- Keeps a slide-in power supply in its bay until a thumb releases it.
- Axes: x from the plug-end face inward, y from the outer face of the side wall, z from the underside.
- Side wall: 0.8 thick. Collars 3.8 across stand inward at x 49.2, z 21.6 and x 64.5, z 18.7. Slots at x 6.3–17.3, 2.4 high, centred on z 12.9 and 24.1.
- Bay window: x 6.5–17.5, 3 deep outside the wall. Its edge arrives from the inner end as the module goes in.
- End panel: opening y 0–5.9, z 11.6–28.
- Thumb pad: 20 x 17.5 x 3.2, moulded on, centred at x -19, y 7.5, z 20; pressed toward +y.
- Release below 20 N; must hold a 100 N pull otherwise.
- Quantity: 200,000 a year.

The spring, the teeth and the pad's carrier can be one strip, so there is no pivot and no separate spring. It is 0.8 stainless 420, formed soft with 1.2 bend radii, then hardened to 48 HRC.

The leaf is 15.1 wide and bends from the first collar. At an estimated 14 N on the pad, 68 away, the section through that eye sees at most 14 x 68 / (10.4 x 0.8² / 6) = 860 MPa, of about 1,300. The leaf must be preloaded against the wall for the teeth to return fully. A leaf formed flat would lie on the wall and not press at all. So this one is bent 4.6° outward at x 32, and free it holds the teeth, 25 away, 25 x sin 4.6° = 2 further out. It is pressed flat while the collars are flared. The program draws it free; the places given here are as fitted. 14 N moves the teeth 14 x 42² x (3 x 68 - 42) / (6 x 200,000 x 0.64) = 5.2, and release takes 2 + 2.5 = 4.5.

Two teeth are folded from the strip's edges, which leaves 8.2 of leaf between them. They stand 2.5 proud. The side toward the pad is square and holds; the other is a ramp that begins inside the wall, so the bay's edge cannot butt against it.

Outside the panel the strip steps over to y 7.5 and ends in a tongue with two 2.5 holes, which lock the pad.

The part in CadQuery (millimetres):

```python
"""Latch."""

import cadquery as cq

H = 39
T = 0.8                              # sheet
PLAY = 0.3                           # between pieces that bends place
EYE_D = 3.9
EYE_FLARE = 0.4
LATCH_T, LATCH_R = 0.8, 1.2          # formed soft, then hardened to spring temper
LATCH_Z = (12.4, 27.5)
LATCH_RIVETS = ((49.2, 21.6), (64.5, 18.7))
LATCH_TAIL, LATCH_BEND, LATCH_SLANT = 69.5, 32, 4.6   # free, the leaf slants past the wall, so that it presses there
LATCH_STEP = -6.4
TOOTH_X, TOOTH_Z, TOOTH_H, TOOTH_LAND = (7, 16.6), (12.4, 24.6), 2.5, 1.5
PAD_X, PAD_Y, PAD_Z = -9, 7.5, 20
TONGUE_L, TONGUE_HOLE = 16, 2.5      # the pad is moulded through two holes


def side(y):
    """Workplane across y with z and x as its axes; its normal is +y."""
    return cq.Workplane("ZX", origin=(0, y, 0))


def folded(workplane, path, width, t, r):
    """Sheet folded along a centre line in the workplane, and extruded along its normal."""
    points = [cq.Vector(*p) for p in path]
    normals = [(b - a).normalized().cross(cq.Vector(0, 0, 1)) for a, b in zip(points, points[1:])]
    joints = list(zip(points, normals[:1] + normals, normals + normals[-1:]))
    corners = []
    for s in (1, -1):
        for p, m, n in joints[::s]:
            corner = p + (m + n) * (s * t / 2 / (1 + m.dot(n)))
            corners.append((corner.toTuple(), s * m.cross(n).z))
    outline = [p for p, turn in corners]
    section = cq.Sketch().polygon(outline + outline[:1])
    for p, turn in corners:
        if turn:
            section = (
                section.vertices(cq.selectors.NearestToPointSelector(p))
                .fillet(r + t * (turn > 0))
                .reset()
            )
    return workplane.placeSketch(section).extrude(width)


t, r = LATCH_T, LATCH_R
y, (z0, z1), (x0, x1) = T + t / 2, LATCH_Z, TOOTH_X
# all that slants is drawn level first, and turned out below
latch = folded(
    cq.Workplane("XY", origin=(0, 0, z0)),
    [(LATCH_BEND, y), (LATCH_STEP, y), (LATCH_STEP, PAD_Y), (PAD_X - TONGUE_L, PAD_Y)],
    z1 - z0, t, r,
)
latch = (
    latch.copyWorkplane(side(PAD_Y + t))
    .pushPoints([(PAD_Z, PAD_X - 5), (PAD_Z, PAD_X - 12)])
    .hole(TONGUE_HOLE, 2 * t)
)

# teeth: square toward the pad, ramped toward the module's inner end
for z, s, rim in zip(TOOTH_Z, (1, -1), LATCH_Z):
    root = z + s * (t / 2 + r + 0.4)
    low, high = sorted((root, rim - s))
    notch = cq.Workplane("XY", origin=(x0 - 1, 0, low)).box(x1 - x0 + 2, 2, high - low, centered=False)
    tooth = folded(
        cq.Workplane("YZ", origin=(x0, 0, 0)),
        [(y, root + s), (y, z), (-TOOTH_H, z)],
        x1 - x0, t, r,
    )
    latch = latch.cut(notch).union(tooth)

# the ramps begin inside the wall
ramp = (
    cq.Workplane("XY")
    .polyline([(x0 + TOOTH_LAND, -TOOTH_H), (x1, -TOOTH_H), (x1, PLAY)])
    .close()
    .extrude(H)
)
latch = latch.cut(ramp)

# turned out at the bend; the tail lies flat on the wall
tail = cq.Workplane("XY", origin=(LATCH_BEND, T, z0)).box(LATCH_TAIL - LATCH_BEND, t, z1 - z0, centered=False)
latch = latch.rotate((LATCH_BEND, T + t, 0), (LATCH_BEND, T + t, 1), LATCH_SLANT).union(tail)

# countersunk holes that collars are flared into
latch = (
    latch.copyWorkplane(side(T + t))
    .pushPoints([(z, x) for x, z in LATCH_RIVETS])
    .cskHole(EYE_D, EYE_D + 2 * EYE_FLARE, 90)
)

result = latch
```
